Along each lower edge of a linear guide carriage runs a rubber lip 124 mm long, which fills the distance between the two end seals, and this piece is its stiff back. It slides endways through slots 4.2 mm wide and 1.2 mm high in two end caps, each 12 mm thick and 100 mm apart, and between them lies against the flat underside of the carriage; the rubber is bonded to the inner 2 mm of its lower face. It works in coolant and grease, and 120,000 are needed a year.

All this asks for is a straight, stiff strip that rubber will stick to. I blank it from 1 mm DC01 sheet, 4 mm wide, which leaves 0.1 mm of play on every side in the slots. Phosphating prepares it for the bond.

At 123.2 mm it is 0.8 mm shorter than the rubber, so the rubber meets the end seals before the steel can. The outer 2 mm stay bare to run in the slots. Corners rounded to 1 mm help it find the second slot when it is pushed through from one end.

The model, in FreeCAD:

```python
"""Side seal strip."""

import FreeCAD as App
import Part
from FreeCAD import Vector

BODY_L = 100
REBATE_Z = 9.7
CAP_T = 12
END_PLAY = 0.8  # 0.4 at each end, so that the rubber meets the end seals first
CORE_T = 1
CORE_R = 1
STRIP_W = 4
STRIP_X = 19.3
SIDE_SEAL_L = BODY_L + 2 * CAP_T  # from end seal to end seal
STRIP_L = SIDE_SEAL_L - END_PLAY

strip = Part.makeBox(
    STRIP_W,
    STRIP_L,
    CORE_T,
    Vector(STRIP_X - STRIP_W / 2, -STRIP_L / 2, REBATE_Z - CORE_T),
)
corners = [e for e in strip.Edges if e.BoundBox.ZLength > CORE_T / 2]
strip = strip.makeFillet(CORE_R, corners)

result = strip
Part.show(result)
```
